This plate is the underside of a carrier that turns below a drone and holds its three legs and the camera electrics. The datum is the turning axis, y forward.

Leg tubes point at 30, 150 and 270 degrees. The front two point away from (0, 27), the rear one from the axis. Each lies in two collars, 30 and 56 mm from that point, with M3 screws 16 mm to each side. An aluminium plate lies 30 mm above. A bearing housing has a 35 mm spigot and three M3 screws at radius 21, at 90, 210 and 330 degrees.

On top go a controller, 40 x 60 mm, centred at (-42, -58), and a 90 g battery, 27 x 72 mm, centred at (37.5, -43) and held by a 15 mm strap. A 30 g transmitter, 12 mm wide, is taped below at x = 32, behind y = -56.

A joint on the rear tube begins at y = -102. In a hard landing the rear leg pushes up with 91 N, 282 mm from the axis. Dry use, 40 a year.

Two jobs share one sheet here: the lower skin of the leg joint and a shelf for electrics. I use 2 mm phenolic laminate, which is light, insulates and takes adhesive tape.

At the rear tube's inner collar the leg's moment is 91 N x 252 mm = 23 N m. Over 32 mm between the skins' middles that pulls with about 720 N. The shelf makes the plate 113 mm wide there, so the stress is only about 3.4 MPa.

The shelf runs from x = -62 to 51 and back to y = -92, which leaves 10 mm to the joint behind it. Its right edge is flush with the battery, so the strap wraps round that edge and needs only one slot, 20 x 3.4 mm, on the inner side. The front arms cover their collars and no more. Routing suits 40 a year, and the outline's corners are rounded by 5 to 8 mm.

CAD program (FreeCAD, mm):

```python
"""Lower carrier plate."""

import math
import FreeCAD as App
import Part
from FreeCAD import Vector

PLATE = 2
M3_HOLE = 3.4
CLAMP_PITCH = 32
CLAMP_REACH = 20  # half the width of a plate that covers a clamp
STRAP_T = 1.2
LEG_ANGLES = (30, 150, 270)
LEG_YS = (27, 27, 0)  # the front tubes meet ahead of the pan axis, which so runs through the gimbal's centre of mass
CARRIER_CLAMPS = [(r * math.cos(math.radians(a)), y + r * math.sin(math.radians(a)), a) for a, y in zip(LEG_ANGLES, LEG_YS) for r in (30, 56)]
CARRIER_R = 62
PAN_FLANGE = 50
PAN_SPIGOT = 35
PAN_SCREW_R = 21
SHELF_X, SHELF_Y = (-62, 51), (-6, -92)  # carries the gimbal's electrics
PACK, PACK_Y, PACK_STRAP_W = (27, 72, 22), -43, 15


def polar(r, angle, aside=0):
    c, s = math.cos(math.radians(angle)), math.sin(math.radians(angle))
    return (r * c - aside * s, r * s + aside * c)


def clamp_holes(clamps):
    return [(x + dx, y + dy) for x, y, a in clamps for dx, dy in (polar(0, a, CLAMP_PITCH / 2), polar(0, a, -CLAMP_PITCH / 2))]


def outline(*corners):
    """A polygon whose corners (x, y, radius) are rounded."""
    points = [Vector(x, y, 0) for x, y, radius in corners]
    arcs = []
    for i, (x, y, radius) in enumerate(corners):
        p = points[i]
        u = (points[i - 1] - p).normalize()
        v = (points[(i + 1) % len(points)] - p).normalize()
        half = u.getAngle(v) / 2
        reach = radius / math.tan(half)
        middle = p + (u + v).normalize() * (radius / math.sin(half) - radius)
        arcs.append((p + u * reach, middle, p + v * reach))
    edges = []
    for arc, following in zip(arcs, arcs[1:] + arcs[:1]):
        edges.append(Part.Arc(*arc).toShape())
        edges.append(Part.LineSegment(arc[2], following[0]).toShape())
    return Part.Face(Part.Wire(edges))


PAN_SCREWS = [polar(PAN_SCREW_R, a + 60) for a in LEG_ANGLES]


def carrier(shelf):
    """Arms for the front leg tubes; shelf is corners put in round the rear one."""
    w, waist, ahead = CLAMP_REACH + 1, PAN_FLANGE / 2 + 2, LEG_YS[0]
    arm = lambda k: [(x, y + LEG_YS[k], 5) for x, y in (polar(CARRIER_R, LEG_ANGLES[k], side * w) for side in (-1, 1))]
    crotch = (0, ahead + waist, 8)
    face = outline(*arm(0), crotch, *arm(1), (-waist, ahead - 9, 8), *shelf, (waist, ahead - 9, 8))
    holes = [Part.makeCylinder(PAN_SPIGOT / 2, PLATE + 2, Vector(0, 0, -1))]
    for x, y in clamp_holes(CARRIER_CLAMPS) + PAN_SCREWS:
        holes.append(Part.makeCylinder(M3_HOLE / 2, PLATE + 2, Vector(x, y, -1)))
    return face.extrude(Vector(0, 0, PLATE)).cut(holes)


def slot(x, y, length, width):
    """A cutter for a round-ended slot along y."""
    r, h = width / 2, (length - width) / 2
    a, b = Vector(x + r, y - h, -1), Vector(x + r, y + h, -1)
    c, d = Vector(x - r, y + h, -1), Vector(x - r, y - h, -1)
    wire = Part.Wire([
        Part.LineSegment(a, b).toShape(),
        Part.Arc(b, Vector(x, y + h + r, -1), c).toShape(),
        Part.LineSegment(c, d).toShape(),
        Part.Arc(d, Vector(x, y - h - r, -1), a).toShape(),
    ])
    return Part.Face(wire).extrude(Vector(0, 0, PLATE + 2))


(left, right), (front, back) = SHELF_X, SHELF_Y
plate = carrier(shelf=[(left, front - 20, 6), (left, back, 5), (right, back, 5), (right, front, 6)])
plate = plate.cut(slot(right - PACK[0] - STRAP_T / 2, PACK_Y, PACK_STRAP_W + 5, M3_HOLE))

result = plate
Part.show(result)
```
